The steered nose wheel of a 24.7 kg drone hangs in a fork under a vertical steel stem. Design the fork.

The datum is the stem's axis at the height of the wheel's axle. The axle is an M6 bolt, 22 mm behind the stem. The tyre is 100 mm in diameter and 32 mm wide. The hub with its collars fills 36 mm between the fork's inner faces and is clamped there by the axle bolt.

The stem ends in an 8 mm spigot that comes down through the fork's top. A separate steel plate, 4.76 mm thick and 39.8 × 24 mm, lies on that top and takes the twist from the trailing wheel. The fork's top should lie 55 to 65 mm above the datum.

Loads are 90 N upward and 70 N sideways at the wheel. Expect mud and wet grass. One per aircraft, forty a year.

The stem and the plate are steel and the joint must not work loose, so the fork is weldable S355. It is laser-cut from 1.9 mm sheet and bent to a U over a mandrel. Zinc and paint follow after welding.

The inside width is 36 mm, which leaves 2 mm beside the tyre. The underside of the top is 58 mm above the axle and clears the tyre by at least 8 mm. An 8.2 mm hole takes the spigot.

The strip is 24 mm wide. Each leg slants back to an eye of 9 mm radius, 22 mm behind the stem, with a 6.1 mm hole for the axle.

Sideways, each leg takes 35 N. As it is held stiffly at top and axle, the bending is 35 × 29 = 1.0 N m. At the drilled eye, where 11.9 mm of metal is left, that is about 142 MPa, against a yield of 355 MPa.

CAD program (FreeCAD, mm):

```python
"""Nose fork. The origin lies on the stem's axis at the underside of the fork's top, 58 above the brief's datum."""

import math

import FreeCAD as App
import Part
from FreeCAD import Vector

PORT = Vector(1, 0, 0)
AFT = Vector(0, 1, 0)
UP = Vector(0, 0, 1)

WHEEL_D = 100
HUB_W = 26
COLLAR = 5
SPACER_BORE = 6.1
TRAIL = 22
SPIGOT_D = 8
FORK_T, FORK_RADIUS, FORK_Z, FORK_W, FORK_EYE, FORK_GAP = 1.9, 2.5, 108, 24, 9, HUB_W + 2 * COLLAR


def leg_end(edges, length, centre, radius):
    """A flat leg along x that narrows from its edges to a round eye for an axle."""
    # The upper edge runs into the eye a little short of the eye's top
    slope = math.atan2(centre + radius - edges[1], length)
    low = Vector(length, centre - radius, 0)
    tip = Vector(length + radius, centre, 0)
    high = Vector(length - radius * math.sin(2 * slope), centre + radius * math.cos(2 * slope), 0)
    root_low, root_high = Vector(0, edges[0], 0), Vector(0, edges[1], 0)
    outline = Part.Wire([
        Part.LineSegment(root_low, low).toShape(),
        Part.Arc(low, tip, high).toShape(),
        Part.LineSegment(high, root_high).toShape(),
        Part.LineSegment(root_high, root_low).toShape(),
    ])
    bore = Part.Wire(Part.Circle(Vector(length, centre, 0), UP, SPACER_BORE / 2).toShape())
    return Part.Face(outline).cut(Part.Face(bore)).Faces[0]


def folded(faces, flats, bends, edges, thickness, radius):
    """A strip, the same on both sides of x = 0, whose flats are bent down in turn; the first one's underside lies on z = 0."""
    at = App.Placement()
    solids = []
    for k, face in enumerate(faces):
        solids.append(face.extrude(UP * thickness).transformed(at.toMatrix()))
        if k < len(bends):
            at = at * App.Placement(Vector(flats[k], 0, -radius), App.Rotation())
            low, high = edges[k]
            section = Part.Face(Part.makePolygon([
                Vector(0, low, radius),
                Vector(0, high, radius),
                Vector(0, high, radius + thickness),
                Vector(0, low, radius + thickness),
                Vector(0, low, radius),
            ]))
            solids.append(section.revolve(Vector(0, 0, 0), AFT, bends[k]).transformed(at.toMatrix()))
            at = at * App.Placement(Vector(0, 0, 0), App.Rotation(AFT, bends[k]))
            at = at * App.Placement(Vector(0, 0, radius), App.Rotation())
    half = solids[0].multiFuse(solids[1:])
    return half.fuse(half.mirror(Vector(0, 0, 0), PORT)).removeSplitter()


def fork_strip():
    edges, flats = (-FORK_W / 2, FORK_W / 2), (FORK_GAP / 2 - FORK_RADIUS, FORK_Z - FORK_RADIUS - WHEEL_D / 2)
    crown = Part.Face(Part.makePolygon([
        Vector(0, edges[0], 0),
        Vector(flats[0], edges[0], 0),
        Vector(flats[0], edges[1], 0),
        Vector(0, edges[1], 0),
        Vector(0, edges[0], 0),
    ]))
    return (crown, leg_end(edges, flats[1], TRAIL, FORK_EYE)), flats, (90,), (edges,), FORK_T, FORK_RADIUS


spigot_hole = Part.makeCylinder((SPIGOT_D + 0.2) / 2, FORK_T + 2, Vector(0, 0, -1))
result = folded(*fork_strip()).cut(spigot_hole)
Part.show(result)
```
